- Highest point of a small engine's cooling circuit on a drone: it takes up the coolant's expansion and lets the user see the level.
- Held by a clamp ring of 42.1 mm bore and 24 mm height, which starts 4 mm above the vessel's base.
- Top: a brass filler fitting is bonded in. Its spigot is 35.8 mm across and 8 mm long, under a 38 mm shoulder.
- Bottom: a rubber hose of 9.4 mm bore pushes on, on the same axis, with a 6 mm wide clip.
- At least 80 ml below the filler's spigot.
- Hot water and glycol at up to 0.9 bar; sun, vibration and spray outside.
- 150 a year.

The level must show through the wall, and hot glycol under pressure rules out most clear plastics. PPSU stands hot water well and is translucent, but sunlight ages it, so it must be checked and replaced in time. At 150 a year I turn it from rod.

The clamp ring sets the outside at 42 mm and the filler's spigot sets the bore at 36 mm, so the wall is 3 mm. At 0.9 bar its hoop stress is 0.09 × 18 / 3 = 0.54 MPa. The body is 100 mm high with a 5 mm floor; below the spigot 87 mm of bore holds 89 ml.

The hose tail is turned in one with the floor, so there is no joint to leak. It is 14 mm long and 9.8 mm across, with a 6 mm bore. Near its end a 10.8 mm bead holds the hose. Behind the bead 9.5 mm of plain seat gives the 6 mm clip its room.

The part in CadQuery (millimetres):

```python
"""Header bottle."""

import cadquery as cq

BOTTLE_D = 42
BOTTLE_BORE = 36
BOTTLE_H = 100
BOTTLE_FLOOR = 5
BARB_D, BARB_L, BARB_BORE, BEAD_D, BEAD_Z = 9.8, 14, 6, 10.8, -9.5


def turned(profile):
    """Revolves a half section of (radius, z) corners about Z."""
    return cq.Workplane("XZ").polyline(profile).close().revolve(360, (0, 0), (0, 1))


BEAD = [(BARB_D / 2 - 0.6, -BARB_L), (BEAD_D / 2, BEAD_Z - 0.5)]
BOTTLE_PROFILE = [
    *BEAD,
    (BEAD_D / 2, BEAD_Z),
    (BARB_D / 2, BEAD_Z),
    (BARB_D / 2, 0),
    (BOTTLE_D / 2 - 2, 0),
    (BOTTLE_D / 2, 2),
    (BOTTLE_D / 2, BOTTLE_H),
]

result = turned([
    (BARB_BORE / 2, -BARB_L),
    *BOTTLE_PROFILE,
    (BOTTLE_BORE / 2, BOTTLE_H),
    (BOTTLE_BORE / 2, BOTTLE_FLOOR),
    (BARB_BORE / 2, BOTTLE_FLOOR),
])
```
